This hollow shaft carries the motor's magnets in a robot joint and drives its strain wave gear, at up to 3,220 rpm and 12 N m. A cable tube of Ø26, which turns slowly with the joint's output, passes through it. From its front end, in mm: a lip seal of Ø38 at 0 to 5; the wave generator, bore 38.95, at 7 to 24; a grease seal of Ø40 at 42 to 47; a ball bearing 40 × 52 × 7 at 50.5 to 57.5, which must take thrust both ways; the magnet ring, bore 72, at 71 to 111, bonded on from the rear; a second such bearing at 118.5 to 125.5, free to float in its housing; a brake disc that slides on two flats 36 apart, at 131.5 to 139.5; and an encoder hub, bore 39.04, on the last 5 of its 150.5 length. We build 400 a year.

Torque hardly matters: 12 N m stresses the Ø39 section with its Ø31 bore by under 2 MPa. Wear decides. Two lip seals run on the shaft, the front one at π × 0.038 × 3,220 / 60 = 6.4 m/s, and the brake disc hammers on the flats. So I turn it from 42CrMo4, harden it, and grind journals and seats.

The Ø31 bore leaves 2.5 mm around the cable tube. From the magnets the diameters step down both ways, 43, 40 and 39, with 38 at the nose, so every part slides on from its own end. One edge is in the way: the step from 39 to 40, at 24 from the front end, is sharp and 0.5 mm high, and would cut the grease seal's lip. The wave generator stops against it, so I keep it. The seal must go on over a thin tapered sleeve, bore 39.1 and outside 40.2, which is held against the step and then drawn off forwards.

A shoulder of Ø43 stops the front bearing on one side. A snap ring in a groove of Ø39 × 1.6 holds it on the other, so thrust is taken both ways. The magnets' seat is Ø71.94, which leaves room for adhesive, with a rim 1.5 mm high and 3 wide to push against. The flats leave 2.5 mm of wall.

The model, in build123d:

```python
"""Large rotor shaft. The lip seal in the output flange runs on its nose; the brake disc slides on its two flats.
Its front end lies at z = 2, so each z here is 2 more than the distance from that end."""

from build123d import *

SOCKET_PLAY = 0.03  # between a link's socket and its spigot; the shaft does not use it
BOND = 0.06
FACE = 5
PILOT = 2
BEARING_W = 7
SEAL_W = 5
WEB, BEARING_STOP, COVER_T, COVER_PILOT, NIP = 3, 5, 7, 1.5, 0.1  # seat and cover of the rotor's fixed bearing
SHIELD_T = 8
BOARD_T = 1.6
RING_T, READER_T, READ_GAP = 4, 2.5, 0.5  # encoders


class Joint:
    """One size of joint. z runs from the housing's front edge to the cap, and the neck points along y."""

    def __init__(self, **sizes):
        self.__dict__.update(sizes)
        self.case0 = FACE + self.hat_l
        self.ring0 = FACE + self.spline_l + 2 * self.out_m + 1.5
        self.ring1 = self.case0 - self.brim
        self.seat = self.case0 + self.case_t
        self.wall1 = self.case0 + WEB
        self.bearing1 = self.wall1 - BEARING_STOP
        self.bearing0 = self.bearing1 - BEARING_W
        self.boss0 = self.bearing0 - COVER_PILOT
        self.cover0 = self.boss0 - NIP - COVER_T
        self.boss_d = self.bearing + 4 * self.small_m + 4
        self.stack0 = self.wall1 + 2 + (self.winding - self.stack) / 2
        self.case1 = self.wall1 + self.winding + 5
        self.shield1 = self.case1 + SHIELD_T
        self.board = self.shield1 + self.post
        self.motor_ring = self.board - READER_T - READ_GAP - RING_T
        self.shaft1 = self.motor_ring - 1
        self.output_ring = self.board + BOARD_T + READER_T + READ_GAP
        self.tube1 = self.output_ring + RING_T
        self.retainer = self.board + BOARD_T + self.upper_post
        self.clamp_r = (self.case_d + self.stator) / 4
        self.flat = self.post_r / 2 + 8
        self.hub = self.shaft - 1
        self.nose = self.shaft - 2
        self.nose_seal = self.nose + 12
        self.pilot = self.teeth_d + 5
        self.journal = self.tube - 1
        self.ring_seat = self.tube - 2
        self.encoder = self.shaft + 14
        self.spigot_d = self.socket - SOCKET_PLAY
        self.link_n = 2 * self.n  # two radial screws between each pair of the output flange's own


LARGE = Joint(name="Large", d=192, front=98, top=212, neck_d=180, neck=120, rim=146, slant=28, crown=17, band=18,
              disc=120, wall=6, cap_t=3,
              fit=0.14, socket=164, depth=20, n=12, link_m=6, link_l=20, out_m=6, out_l=45, out_sunk=8, out_pcd=136, dowel=6,
              gear_d=180, gear_pcd=168, gear_n=12, gear_m=6, gear_l=45, ring_d=154, hat_l=56.5, brim=5, spline_l=19, teeth_d=114, race_d=140, roller=9,
              ledge_d=156, ledge=14, case_t=6, case_d=131, stator=115, stack=40, winding=53, stator_bore=87, rotor_bore=72,
              shaft=40, bearing=52, snap=(39, 1.5, 2.3), shaft_bore=31, flats=36, tube=26, tube_bore=22, tube_bearing=32, brake=102, brake_l=21, brake_pcd=94,
              small_m=4, post_r=61.5, post=30, upper_post=20, board_d=136, board_bore=31, lead=3.8, lead_hole=4.5, bridge_x=59)


def half_section(*corners):
    """Half of a turned piece, from (diameter, z) or (diameter, z, chamfer)."""
    points, outline = [Vector(c[0] / 2, c[1]) for c in corners], []
    for k, (corner, at) in enumerate(zip(corners, points)):
        beside = (points[k - 1], points[(k + 1) % len(points)])
        outline += [at + (p - at).normalized() * corner[2] for p in beside] if len(corner) > 2 else [at]
    with BuildSketch(Plane.XZ) as section:
        Polygon(*outline, align=None)
    return section.sketch


def ring_section(outer, inner, z0, z1, edge=0):
    broken = (edge,) if edge else ()
    return half_section((inner, z0, *broken), (outer, z0, *broken), (outer, z1, *broken), (inner, z1, *broken))


def shaft_blank(j):
    tip, front, journal, collar, seat = FACE + PILOT - SEAL_W, FACE + 4, j.shaft + 0.01, j.shaft + 3, j.rotor_bore - BOND
    with BuildPart() as blank:
        revolve(half_section((j.shaft_bore, tip, 0.3), (j.nose, tip, 0.5), (j.nose, front - 0.5), (j.hub, front),
                             (j.hub, FACE + j.spline_l + 2), (journal, FACE + j.spline_l + 2),
                             (journal, j.bearing1), (collar, j.bearing1), (collar, j.stack0 - 3), (seat + 3, j.stack0 - 3), (seat + 3, j.stack0),
                             (seat, j.stack0), (seat, j.stack0 + j.stack, 0.5), (collar, j.stack0 + j.stack), (collar, j.case1 - PILOT),
                             (journal, j.case1 - PILOT), (journal, j.shield1), (j.hub, j.shield1), (j.hub, j.shaft1, 0.4),
                             (j.shaft_bore, j.shaft1, 0.3)), Axis.Z)
    return blank.part


def snap_groove(j):
    """Diameter and ends; the groove's play lies under the bearing, so that the ring holds that against the collar."""
    groove, t, width = j.snap
    return groove, j.bearing0 - t, j.bearing0 + 0.1


j = LARGE

with BuildPart() as shaft:
    add(shaft_blank(j))
    revolve(ring_section(j.shaft + 1, *snap_groove(j)), Axis.Z, mode=Mode.SUBTRACT)
    with BuildSketch(Plane.XY.offset(j.shield1 + 1)):
        Circle(j.shaft / 2)
        Rectangle(j.shaft, j.flats, mode=Mode.SUBTRACT)
    extrude(amount=j.post, mode=Mode.SUBTRACT)

result = shaft.part
```
